- A parachute's bridle runs down the back of its canister. This part keeps it there in flight and lets go when the canopy opens.
- The canister is an upright tube, 60 mm outside, with a wall of only 0.8 mm that must not be drilled or dented.
- The bridle is a soft bundle of cords, 6 mm thick. Its centre runs 35.5 mm behind the tube's axis.
- Height: centred 109 mm below the tube's rim. A band clamp begins 8 mm above that level.
- It must resist wind and vibration, but none of the opening pull may reach the canister.
- Sun and spray, and removal whenever the canopy is repacked.
- Yearly quantity: 50.

Holding and releasing are settled by one gap. The bridle lies in a 6.4 mm channel whose mouth, facing away from the tube, is 4.4 mm wide. The soft 6 mm bundle stays in by itself, and a pull from the canopy squeezes it out.

The rest is a split ring that grips the tube without a hole in it: bore 60.1 mm, wall just under 2 mm, height 9 mm, which stays clear of the band above. A 1.6 mm slit and one thread-forming screw close it. The screw's lug sits a quarter turn from the channel, where the bridle cannot catch on it.

I print it solid in ASA with the ring flat on the bed. The layers then follow the ring, so tightening pulls along them, and the channel's 1.4 mm lips bend within their layers.

CAD program (FreeCAD, mm):

```python
"""Bridle collar. The canister's axis is z and its back is +y; z = 0 is the collar's mid-height, 109 mm below the tube's rim."""

import FreeCAD as App
import Part
from FreeCAD import Vector

CLEAR_M3 = 3.4
PINCH_LUG = (-4, 9.5)  # of a slit clamp: from the screw's head to past its point
PILOT_29 = 2.3
BOND = 0.1  # play of the ring on the canister, until the screw closes it
CAN_D = 60
BRIDLE_D = 6


def bore(point, way, d, depth):
    """A flat-bottomed hole from a point along a direction."""
    return Part.makeCylinder(d / 2, depth, Vector(*point), Vector(*way))


def slab(x, y, z):
    """A box between two values of each coordinate."""
    return Part.makeBox(x[1] - x[0], y[1] - y[0], z[1] - z[0], Vector(x[0], y[0], z[0]))


COLLAR_SCREW_X, BRIDLE_CLIP_Y = CAN_D / 2 + 6, CAN_D / 2 + 5.5

collar = Part.makeCylinder(CAN_D / 2 + 2, 9, Vector(0, 0, -4.5))
collar = collar.multiFuse([
    slab((CAN_D / 2, COLLAR_SCREW_X + 4), PINCH_LUG, (-4.5, 4.5)),
    slab((-4.6, 4.6), (CAN_D / 2, BRIDLE_CLIP_Y + 4), (-4.5, 4.5)),  # an open clip: the opening canopy pulls the bridle out of it, so the canister bears none of that load
]).removeSplitter()
collar = collar.cut(bore((0, 0, -5), (0, 0, 1), CAN_D + BOND, 10))
collar = collar.cut(bore((0, BRIDLE_CLIP_Y, -5), (0, 0, 1), BRIDLE_D + 0.4, 10))
collar = collar.cut(slab((-2.2, 2.2), (BRIDLE_CLIP_Y, CAN_D), (-5, 5)))
collar = collar.cut(slab((0, CAN_D), (-0.8, 0.8), (-5, 5)))
collar = collar.cut(bore((COLLAR_SCREW_X, 0, 0), (0, -1, 0), CLEAR_M3, 5))
collar = collar.cut(bore((COLLAR_SCREW_X, 0, 0), (0, 1, 0), PILOT_29, PINCH_LUG[1]))

result = collar
Part.show(result)
```
